- Job: cross member at the front of a spraying drone. It joins two side beams, holds two legs, and carries the nose and one load cell of the tank.
- Datum: its middle; x sideways, y up, z toward the tank.
- Beams: inner faces at x = ±163. Their axes pass y = 0, z = 26 and rise 18.8° toward the tank. Four M6 screws arrive at ±13 along and ±17 across that point, and two 6 mm pins at ±19 across.
- Legs: 28 mm tubes whose tops are at (±171, -50, 0), leaning 7.6° outward going down, cross-drilled 24 and 72 mm from the top for M5 bolts. Separate caps, two to a leg and each 48 mm long, close round their front half.
- Nose: four M5 screws at x = ±14 and ±38, y = 5.
- Load cell: on top at y = 30, z = 11, with two M4 screws 12 mm apart. It carries 400 N, 46 mm toward the tank.
- Landing: 441 N up each leg and 147 N sideways at the ground, about 350 mm below the leg's clamp.
- Behind, the tank leaves 30 mm within x = ±145 and 60 mm beyond. Castings up to 450 mm across. 30,000 a year, outdoors.

The frame ties beams, legs, nose and load cell together at several angles. One A380 die casting does this without welding, and paint protects it.

- **Channel:** a 3 mm web with a rim reaching 20 mm toward the tank, 60 mm high. The ribs are open to one side, so the die can draw.
- **Load cell:** its load acts 11 + 46 = 57 mm behind the web's middle, and an open channel twists about a line 7 mm in front of it, so the twist is 400 N x 64 mm = 26 N m. Crossed ribs in the middle bay of each half resist this, and a pad 7.5 mm deep gives the M4 threads their length.
- **Beams:** cheeks 8.5 mm thick reach 54 mm back, so the whole tilted screw pattern lies on them. They are tapped M6 and reamed for the pins.
- **Legs:** half sleeves 96 mm long take both cross bolts. The sideways drag bends each sleeve with 147 N x 0.35 m = 51 N m. The leg leans, so its foot stands 47 mm farther out than the sleeve's mouth, and the upward 441 N adds up to 21 N m: 72 N m in all. A gusset 4 mm thick takes this in its own plane; a keel 7 mm thick and up to 46 mm deep is its outer flange and ties the sleeve to the cheek.
- **Width:** about 405 mm over the sleeves, within the machine's limit.

The model, in build123d:

```python
"""Front frame."""

import math
from collections import namedtuple
from functools import cache
from build123d import *

Bore = namedtuple("Bore", "at along d depth kind", defaults=["drill"])  # kind: drill, ream, tap (through) or blind (tapped)
ArmPlan = namedtuple("ArmPlan", "end hinge heading rise reach hinge_roll pod_roll cradle_x")
PITCH = {3: 0.5, 4: 0.7, 5: 0.8, 6: 1, 8: 1.25, 10: 1.5, 24: 1.5}
UP, DOWN, SIDES = (0, 0, 1), (0, 0, -1), (1, -1)
DRAFT = 1.5
FRONT = ArmPlan(1, Vector(216, 255, 490), 26.7, 6.5, 773, 10, -5.5, 242.5)
REAR = ArmPlan(-1, Vector(216, -324, 580), -39, -2, 730, 10, 6.5, 234)
BEAM_IN = 163
BEAM_OUT = 188
BEAM_H = 60
HINGE_SPAN = (FRONT.hinge - REAR.hinge).length
SLOPE = math.degrees(math.asin((REAR.hinge.Z - FRONT.hinge.Z) / HINGE_SPAN))
BEAM = Pos(0, (FRONT.hinge.Y + REAR.hinge.Y) / 2, (FRONT.hinge.Z + REAR.hinge.Z) / 2) * Rot(-SLOPE, 0, 0)
CORNER_BOLTS = [(back, row) for back in (0, 26) for row in (17, -17)]
CORNER_PINS = [(13, 19), (13, -19)]
DOWEL_D = 6
CHEEK, FRAME_WEB, FRAME_RIM, FRAME_OVER, WINDOW_X = 8.5, 3, 20, 26, 133
FRAME_BAYS, KEEL, CELL_PAD = [(2.5, 50), (53, 105), (108, BEAM_IN - CHEEK + 1)], (7, 46), (24, 7.5)
RAKE, BEAM_SEAT = {1: 10, -1: 11}, {1: -46, -1: -32}
SLEEVE_TOP, SLEEVE_D, LEG_CAP, LEG_CAPS, LEG_BOLT_SEAT = -50, 35, 48, {1: 2, -1: 1}, 18
KEEL_TOE = {1: 14, -1: 17.5}  # inboard of the leg, with room for a socket on its nut
LEG_D = 28
LEG_LEAN = 7.7
SKID_X = 230
TANK = BEAM * Pos(0, 18, 0)
CELL_Y = -70
CELL_SCREWS = (-6, 6)
CELL_BUTTON = 46
FRAME_SCREWS = [(x * spread, 5) for x in SIDES for spread in (14, 38)]


def cut(*solids):
    add(list(solids), mode=Mode.SUBTRACT)


def spot(place, *point):
    return (place * Pos(*point)).position


def heading(place, way):
    return spot(place, *way) - place.position


def rod(start, end, d, draft=0):
    """A round bar, d across at its start, that narrows by the draft."""
    run = Vector(end) - Vector(start)
    plane = Plane(start, z_dir=run)
    if draft:
        return Solid.make_cone(d / 2, d / 2 - run.length * math.tan(math.radians(draft)), run.length, plane)
    return Solid.make_cylinder(d / 2, run.length, plane)


def post(at, z0, z1, d, draft=DRAFT):
    return rod((*at, z0), (*at, z1), d, draft)


def oblong(x0, x1, y0, y1):
    return [(x0, y0), (x1, y0), (x1, y1), (x0, y1)]


def centred(length, width, x=0, y=0):
    return oblong(x - length / 2, x + length / 2, y - width / 2, y + width / 2)


def strip(start, end, width):
    """The corners of a rib between two points."""
    across = (Vector(end) - Vector(start)).normalized().cross(Vector(UP)) * width / 2
    return [tuple(Vector(at) + across * side)[:2] for at, side in ((start, 1), (end, 1), (end, -1), (start, -1))]


def slab(outline, z0, z1, draft=0, r=0):
    """An outline (corners, or a sketch) at z0, extruded to z1 and narrowing by the draft."""
    face = Face(Wire.make_polygon(outline)) if isinstance(outline, list) else outline.face()
    face = face if face.normal_at().Z > 0 else Face(Wire.make_polygon(outline[::-1]))
    face = face.fillet_2d(r, face.vertices()) if r else face
    rise = Vector(0, 0, abs(z1 - z0))
    solid = Solid.extrude_taper(face, rise, draft) if draft else Solid.extrude(face, rise)
    return Pos(0, 0, z0) * (solid if z1 > z0 else solid.mirror(Plane.XY))


def both_ways(outline, half, draft=DRAFT, r=0):
    """A slab with its parting line at z = 0."""
    return slab(outline, 0, half, draft, r) + slab(outline, 0, -half, draft, r)


def beyond(point, normal):
    """All that lies past a plane."""
    return Plane(point, z_dir=normal) * Solid.make_box(4000, 4000, 2000, Plane((-2000, -2000, 0)))


def drilled(bores):
    """What drills, reamers and taps take away; under a blind thread the core hole runs three pitches on."""
    out = []
    for at, along, d, depth, kind in bores:
        at, along = Vector(at), Vector(along).normalized()
        out.append(rod(at - along, at + along * depth, d))
        if kind == "blind":
            out.append(rod(at, at + along * (depth + 3 * PITCH[d]), d - PITCH[d]))
    return out


def machined(blank, bores, *seats):
    with BuildPart() as piece:
        add(blank)
        cut(*drilled(bores), *seats)
    return piece.part


def end_place(end):
    """The plane of an end frame and its two legs: y up, z toward the tank."""
    amid_bolts = sum(corner_bolts(end, 0), Vector()) / len(CORNER_BOLTS)
    return Pos(amid_bolts) * Rot(0, 0, 90 - 90 * end) * Rot(90 + RAKE[end], 0, 0) * Pos(0, 0, -FRAME_OVER)


def leg_point(end, z):
    """On the axis of a right leg."""
    top = end_place(end).position
    return Vector(SKID_X - (z - LEG_D / 2) * math.tan(math.radians(LEG_LEAN)), top.Y + end * (top.Z - z) * math.tan(math.radians(RAKE[end])), z)


def sleeve_point(end, down):
    """On a leg's axis in its end frame's coordinates."""
    return Vector(leg_point(end, spot(end_place(end), 0, down, 0).Z).X, down, 0)


def corner_bolts(end, x, pattern=CORNER_BOLTS):
    return [spot(BEAM, x, end * (HINGE_SPAN / 2 - back), row) for back, row in pattern]


def cell_places():
    """Two load cells on the beams, and one on the front frame that reaches into the tank's niche."""
    on_beams = [TANK * Pos(side * (BEAM_IN + BEAM_OUT) / 2, CELL_Y - CELL_BUTTON, BEAM_H / 2) for side in SIDES]
    return [*on_beams, end_place(1) * Pos(0, BEAM_H / 2, 0) * Rot(DRAFT, 0, 0) * Pos(0, 0, FRAME_RIM / 2 + 1) * Rot(-90, 0, 180)]


def frame_slide(end):
    """Forms the flat seat of the right beam."""
    return Plane.YZ * slab(oblong(BEAM_SEAT[end], 60, -30, 80), BEAM_IN, 260)


def sleeve_place(end):
    """At the top of a right leg, y up along it."""
    top = sleeve_point(end, SLEEVE_TOP)
    return Location(Plane(top, (top - sleeve_point(end, 2 * SLEEVE_TOP)).cross(Vector(UP)), UP))


def half_sleeve(length, closed, bolts):
    """A half round that lies over a leg from y = 0 downward, with a seat for each bolt."""
    with BuildPart() as sleeve:
        add(rod((0, closed + 1, 0), (0, -length - 1, 0), SLEEVE_D) & slab(oblong(-20, 20, -length, closed), 0, 20, 2))
        add([post((0, y), 12, LEG_BOLT_SEAT, 12, 5) for y in bolts])
    return sleeve.part


def leg_seat():
    return rod((0, 1, 0), (0, -200, 0), LEG_D) & both_ways(oblong(-20, 20, -210, 0.6), 20, 2)


def leg_bolts(end):
    return [-LEG_CAP * (k + 0.5) for k in range(LEG_CAPS[end])]


def frame_pockets(end):
    """In front, crossed ribs quarter the middle bay against the twist of the load cell's overhang."""
    high, rib, (x0, x1) = BEAM_H / 2 - 3.5, 1.9, FRAME_BAYS[1]
    bays, x = [oblong(*bay, -high, high) for bay in FRAME_BAYS], (x0 + x1) / 2
    quarters = [[(x0 + rib, side * high), (x1 - rib, side * high), (x, side * rib)] for side in SIDES]
    quarters += [[(edge, high - rib), (edge, rib - high), (x + side * rib, 0)] for edge, side in zip((x1, x0), SIDES)]
    return bays[::2] + quarters if end > 0 else bays


@cache
def frame_blank(end):
    """A ribbed channel from beam to beam, with a cheek for each beam and half a sleeve for each leg."""
    half, leg = BEAM_H / 2, sleeve_place(end)
    length = LEG_CAP * LEG_CAPS[end]
    with BuildPart() as frame:
        outline = centred(2 * BEAM_IN + 4, BEAM_H)
        add([slab(outline, 0, FRAME_RIM, DRAFT), slab(outline, 0, -FRAME_WEB / 2, DRAFT)])
        cut(*(slab([(side * x, y) for x, y in pocket], FRAME_RIM, FRAME_WEB / 2, 2, 2.5) for pocket in frame_pockets(end) for side in SIDES))
        if end > 0:  # the load cell's pad
            add(slab(oblong(-CELL_PAD[0] / 2, CELL_PAD[0] / 2, half - CELL_PAD[1], half - 2), 0, FRAME_RIM, 2, 2))
        cheek = slab(oblong(BEAM_IN - CHEEK, BEAM_IN + 2, 0.5 - half, half - 0.5), 0, 54, 0.8)
        on_leg = lambda x, y: tuple(spot(leg, x, y, 0))[:2]
        gusset = slab([(122, 2 - half), (BEAM_IN - 1, 2 - half), on_leg(-15, -2), on_leg(-16, 4 - length)], 0, 4, 3)
        toe = on_leg(-KEEL_TOE[end], 3 - length)
        keel = slab(strip((BEAM_IN - CHEEK / 2, 3 - half), toe, KEEL[0]), 0, KEEL[1], 1) - beyond((0, -half, KEEL[1]), (0, 14 - KEEL[1], -half - toe[1]))  # takes a landing's drift
        parts = [cheek, leg * half_sleeve(length, 3.5, leg_bolts(end)), gusset, keel]
        if LEG_CAPS[end] == 1:  # a short sleeve pries harder: it has a shoulder, a rib on its free edge and a hoop at its mouth
            parts += [slab([on_leg(-15, 1), on_leg(19, 1), on_leg(19, 4), (BEAM_IN + 1, BEAM_SEAT[end] - 0.5), (154, BEAM_SEAT[end] - 0.5)], 0, 7, 3),
                      leg * slab(oblong(12, 20, 0.5 - length, 3), 0, 10, 3), leg * (rod((0, 8 - length, 0), (0, -length - 1, 0), SLEEVE_D + 10) & slab(oblong(-25, 25, -length, 7 - length), 0, 25, 2))]
        for part in parts:
            add([part, part.mirror(Plane.YZ)])
        window = centred(30, 34, WINDOW_X)
        for room in (frame_slide(end), leg * leg_seat(), slab(window, 0, 5, -4, 6), slab(window, 0, -5, -4, 6)):
            cut(room, room.mirror(Plane.YZ))
    return frame.part


def frame_bores(end):
    to_frame, bores = end_place(end).inverse(), []
    for side in SIDES:
        bores += [Bore((side * at.X, at.Y, LEG_BOLT_SEAT), DOWN, 5.5, 6) for at in (spot(sleeve_place(end), 0, y, 0) for y in leg_bolts(end))]
        bores += [Bore(spot(to_frame, *at), heading(to_frame, (-side, 0, 0)), 6, CHEEK + 1, "tap") for at in corner_bolts(end, side * BEAM_IN)]
        bores += [Bore(spot(to_frame, *at), heading(to_frame, (-side, 0, 0)), DOWEL_D, CHEEK + 1, "ream") for at in corner_bolts(end, side * BEAM_IN, CORNER_PINS)]
    bores += [Bore((*at, -FRAME_WEB / 2), UP, 5.5, FRAME_WEB + 1) for at in FRAME_SCREWS]
    cell = to_frame * cell_places()[2]
    return bores + [Bore(spot(cell, x, 0, 0), heading(cell, DOWN), 4, CELL_PAD[1] + 1, "tap") for x in CELL_SCREWS if end > 0]


result = machined(frame_blank(1), frame_bores(1))
```
